A battery box of about 10 kg hangs behind the left rail of a tilting mast. A hook higher up carries its weight. This part holds the box's foot to the mast, and must let go when the operator lifts the box 42 mm and pulls it back.

The datum is the rail's back face. The rail is 40 mm wide and made of steel. The box's front wall is 27 mm behind it. On that wall sits a stud: a flange 18 mm in diameter and 1 mm thick, a neck of 10 mm diameter and 4 mm length, and a head of 18 mm diameter. Its centre is 12 mm beyond the rail's inner side, toward the machine's middle. Nothing may stand more than 33 mm above that centre, or the head won't clear it.

The mast folds almost flat with the box underneath, so allow the full 100 N pulling off the mast, and three times that for jolts. It stays outdoors. 60 a year.

The stud needs a slot that opens upward, in a plate that fits round its neck. The neck is 4 mm long, so 3 mm sheet leaves half a millimetre on each side.

The part is an L, laser-cut from S235 and folded once. One leg, 25.5 mm deep, stands on the rail's back face for welding. The other is 40 mm wide and carries the slot. Both are 60 mm high. The part is powder coated with the mast after welding, since bare S235 rusts outdoors.

The slot is 10.4 mm wide and flares to 18.4 mm at its mouth, which guides the foot sideways. Toward the mast nothing guides it, so the operator must watch that the sheet goes in between the stud's flange and head. Its bottom lies 3 mm below the stud's neck. Without that gap the foot could land first, and the hook above would not carry the box. The top edge is 22 mm above the stud's centre, within the 33 mm.

A jolt of 300 N acts about 20 mm from the fold: 300 × 20 / 90 mm³ = 67 MPa, well below yield.

The part in CadQuery (millimetres):

```python
"""Box rest. Its slot keeps the battery's foot to the mast, and is deeper than the stud needs.

Drawn in the mast's coordinates: the rail's back face lies on x = 35, with the box toward -x; y runs toward the machine's middle and z up the mast.
The stud's centre is at y = -118, z = 150.
"""

import cadquery as cq

RAIL = (50, 40, 2.5)
RAIL_N = 60
RAIL_BACK = RAIL_N - RAIL[0] / 2
BOX_N = (-92, 8)
BOX_U = (112, 560)
BOX_Y = 145
FOOT_STUD_AT = (150, 27)
STUD, STUD_Z, STUD_PLAY = (18, 10), (1, 5, 8.5), 0.5  # flanges and neck; where the neck begins and ends, and the top
BRACKET_T = 3
REST_H = 60


def hook_slot(workplane, at, top):
    """The slot, with a flared mouth at y = top, in whose round end a stud's neck lies."""
    r = STUD[1] / 2 + 0.2
    x, y = at[0], at[1] + 0.2
    return (
        workplane.moveTo(x - r, y)
        .threePointArc((x, y - r), (x + r, y))
        .lineTo(x + r, top - 8)
        .lineTo(x + r + 4, top)
        .lineTo(x - r - 4, top)
        .lineTo(x - r, top - 8)
        .close()
    )


face, leg, stud = BOX_N[1] + STUD_Z[0] + STUD_PLAY, 5 - BOX_Y, FOOT_STUD_AT[1] - BOX_Y
middle = BOX_U[0] + REST_H / 2

rest = (
    cq.Workplane("XY", origin=(0, 0, BOX_U[0]))
    .polyline([
        (face, stud + STUD[0]),
        (face, leg),
        (RAIL_BACK, leg),
        (RAIL_BACK, leg + BRACKET_T),
        (face + BRACKET_T, leg + BRACKET_T),
        (face + BRACKET_T, stud + STUD[0]),
    ])
    .close()
    .extrude(REST_H)
)
# the bend, outside and inside
rest = (
    rest.edges("|Z")
    .edges(cq.selectors.NearestToPointSelector((face, leg, middle)))
    .fillet(2 * BRACKET_T)
)
rest = (
    rest.edges("|Z")
    .edges(cq.selectors.NearestToPointSelector((face + BRACKET_T, leg + BRACKET_T, middle)))
    .fillet(BRACKET_T)
)

slot = hook_slot(
    cq.Workplane("YZ", origin=(face, 0, 0)), (stud, FOOT_STUD_AT[0] - 3), BOX_U[0] + REST_H
).extrude(BRACKET_T)

result = rest.cut(slot)
```
